The laser head on a robot vacuum is spun by a small motor through a round cord. This is the motor's pulley.

Heights are from the motor's face. The 2 mm knurled shaft ends at 8 mm, and the cord's plane is at 5.1 mm. Two screw heads, 4 mm across, stand 8.5 mm from the shaft's axis and reach up to 3.6 mm. Above 6.5 mm the pulley turns inside a 14 mm hole.

The cord is 1.5 mm thick and 200 mm long, and should be stretched by 3 to 8%. On the head it runs at 56 mm diameter, 48 mm away. The head needs a steady 300 rpm; the motor reaches 2,400 rpm at full voltage, and the controller trims it. A stiff start takes 0.008 N m at the head. Indoor use, some dust. Yearly need: 50,000.

Cord length and speed together choose the diameter. At a running diameter of 10 mm the path is 96 + 103.7 + 11 = 211 mm, which stretches the cord by 5%. The ratio is 5.6, so the motor could give 429 rpm and the controller has room to trim.

The groove is a 60 degree vee. The cord wedges in it and grips with little tension; a stiff start asks for only 0.008 / 0.028 = 0.3 N of pull.

The pulley is 10.8 mm across and 4 mm wide, from 3.1 to 7.1 mm above the motor's face. Its lower edge lies beside the screw heads and clears them by 1.1 mm.

Acetal moulds cleanly at this size, with two slides for the groove. The bore is 1.92 mm, pressed on the knurl, and has a small lead-in at the motor's end.

The part in build123d (millimetres):

```python
"""Lidar pulley. z is the height above the floor; the motor's face lies at z = 62.5."""

import math
from functools import cache
from build123d import *

DRAFT = 0.6
TIGHT = 0.08  # interference of a knurled or grooved pin in plastic
PIN_D = 2
LIDAR_BELT_Z = 67.6
LIDAR_PULLEY_D = 10
CORD_D = 1.5


def polar(r, angle, centre=(0, 0)):
    return centre[0] + r * math.cos(math.radians(angle)), centre[1] + r * math.sin(math.radians(angle))


def cut(*solids):
    add(list(solids), mode=Mode.SUBTRACT)


def turned(profile, at=(0, 0), arc=(0, 360)):
    """A profile of (radius, z) points revolved about the upright through at."""
    face = Face(Wire.make_polygon([(*polar(r, arc[0], at), z) for r, z in profile]))
    return Solid.revolve(face, arc[1] - arc[0], Axis((at[0], at[1], 0), (0, 0, 1)))


def post(at, d, z0, z1, draft=DRAFT):
    """A round post, d across at z0, that narrows toward z1."""
    return turned([(0, z0), (d / 2, z0), (d / 2 - abs(z1 - z0) * math.tan(math.radians(draft)), z1), (0, z1)], at)


def disc(at, d, z0, z1):
    return post(at, d, z0, z1, 0)


def bore(at, d, mouth, end, lead=0.3, taper=0.0):
    """A hole with a lead-in chamfer at its mouth."""
    return turned([(0, mouth), (d / 2 + lead, mouth), (d / 2, mouth + math.copysign(lead, end - mouth)), (d / 2 - abs(end - mouth) * taper, end), (0, end)], at)


def vee_groove(d):
    """A vee of 60 degrees in which the cord runs at diameter d."""
    root = d / 2 - CORD_D
    flank = lambda r: (r - root) * math.tan(math.radians(30))
    return turned([(r, LIDAR_BELT_Z + s * flank(r)) for r, s in ((root + 0.6, -1), (root + 3, -1), (root + 3, 1), (root + 0.6, 1))])


@cache
def make_lidar_pulley():
    with BuildPart() as wheel:
        add(disc((0, 0), LIDAR_PULLEY_D + 0.8, LIDAR_BELT_Z - 2, LIDAR_BELT_Z + 2))
        cut(vee_groove(LIDAR_PULLEY_D), bore((0, 0), PIN_D - TIGHT, LIDAR_BELT_Z - 2, LIDAR_BELT_Z + 2, 0.2))
    return wheel.part


result = make_lidar_pulley()
```
